- A recess in a vehicle's side panel for two push buttons and an emergency stop, so that nothing brushes against them in passing.
- Panel: painted 1.5 mm steel with a window 146 x 58 mm. The recess joins its rear face for good.
- Datum: the window's centre and the panel's outer face.
- Button axes on the long centre line: -40 and +1 mm for the push buttons, +46 mm for the stop.
- All three have 22 mm threads and are clamped by nuts from behind, 26 mm across flats.
- Heights above their mounting surface: push buttons 21 mm, stop 31 mm with a 40 mm head. All must stay below the panel's outer face.
- Load: a hand striking the stop.
- Indoors, some dust and splashes; 150 a year.

The stop is the tallest fitting at 31 mm, so the recess floor lies 34 mm behind the panel's face and leaves 3 mm over its head. Around that head, 9 mm stays free above and below and 7 mm at the end.

I cut the blank from 1.5 mm DC01, the panel's own thickness, and fold up four sides. Steel welds straight to the panel and takes the same paint. That paint does not mark the stop: ISO 13850 asks for yellow behind its red head, so a self-adhesive yellow disc, 50 mm across with a 22.3 mm hole, goes on the painted floor under it. It shows 5 mm all round the head and ends 0.5 mm short of the bend at the recess's end. The inside measures 146 x 58 mm, so its walls line up with the window's edges, and the flanges' rims butt against the panel's back.

Three 22.3 mm holes for the fittings are cut while the blank is still flat. The flanges stop short of each corner so that they do not meet in the press brake. That leaves gaps of about 2 mm, which the recess does not close by itself against splashes. After painting, a bead of polyurethane sealant from behind closes all four corners, and the rim wherever it is not welded, before the fittings go in.

CAD program (build123d, mm):

```python
"""Button box. The origin lies behind the window's centre, on the back of the recess's floor, 35.5 mm behind the panel's outer face; z points out toward that face."""

from build123d import *

SHEET = 1.5  # thickness of the panel and of the recess
BUTTON_BOX, BUTTON_BOX_AT = (146, 58, 34), (224, 261)
BUTTONS_Y, STOP_Y, BUTTON_HOLE = (184, 225), 270, 22.3  # holes to IEC 60947-5-1
Z = Vector(0, 0, 1)


def section(points, plane=Plane.XZ):
    """A closed outline. A third number at a corner is a chamfer, or if negative a radius."""
    with BuildSketch() as outline:
        Polygon(*[p[:2] for p in points], align=None)
        for u, v, size in (p for p in points if len(p) == 3):
            corner = outline.vertices().sort_by_distance((u, v, 0))[0]
            chamfer(corner, size) if size > 0 else fillet(corner, -size)
    return plane * outline.sketch


def strip(points, t, plane=Plane.XZ, radius=None):
    """The section of a bent sheet, whose thickness lies to the left of the line through the points."""
    radius = radius or t
    line = [Vector(*p) for p in points]
    ways = [(b - a).normalized() for a, b in zip(line, line[1:])]
    near, far = [], []
    for p, before, after in zip(line, ways[:1] + ways, ways + ways[-1:]):
        q = p + Z.cross(before + after) * (t / (1 + before.dot(after)))
        turn = before.cross(after).Z
        inner, outer = ((-radius,), (-radius - t,)) if abs(turn) > 0.01 else ((), ())
        near.append((p.X, p.Y, *(outer if turn > 0 else inner)))
        far.append((q.X, q.Y, *(inner if turn > 0 else outer)))
    return section(near + far[::-1], plane)


def tray(width, length, depth):
    """A sheet with four flanges folded up from z = 0; the sizes are outside."""
    with BuildPart() as part:
        for span, run, plane in ((width, length, Plane.XZ), (length, width, Plane.YZ)):
            extrude(strip([(-span / 2, depth), (-span / 2, 0), (span / 2, 0), (span / 2, depth)], SHEET, plane), run / 2 - 2 * SHEET, both=True)
    return part.part


size = BUTTON_BOX
holes = [y - BUTTON_BOX_AT[0] for y in (*BUTTONS_Y, STOP_Y)]
# After painting: sealant from behind in the four corners and along the unwelded rim, and a yellow disc, 50 across, under the stop.

with BuildPart() as part:
    add(tray(size[0] + 2 * SHEET, size[1] + 2 * SHEET, size[2]))
    with Locations(*[(x, 0, SHEET) for x in holes]):
        Hole(BUTTON_HOLE / 2, SHEET)

result = part.part
```
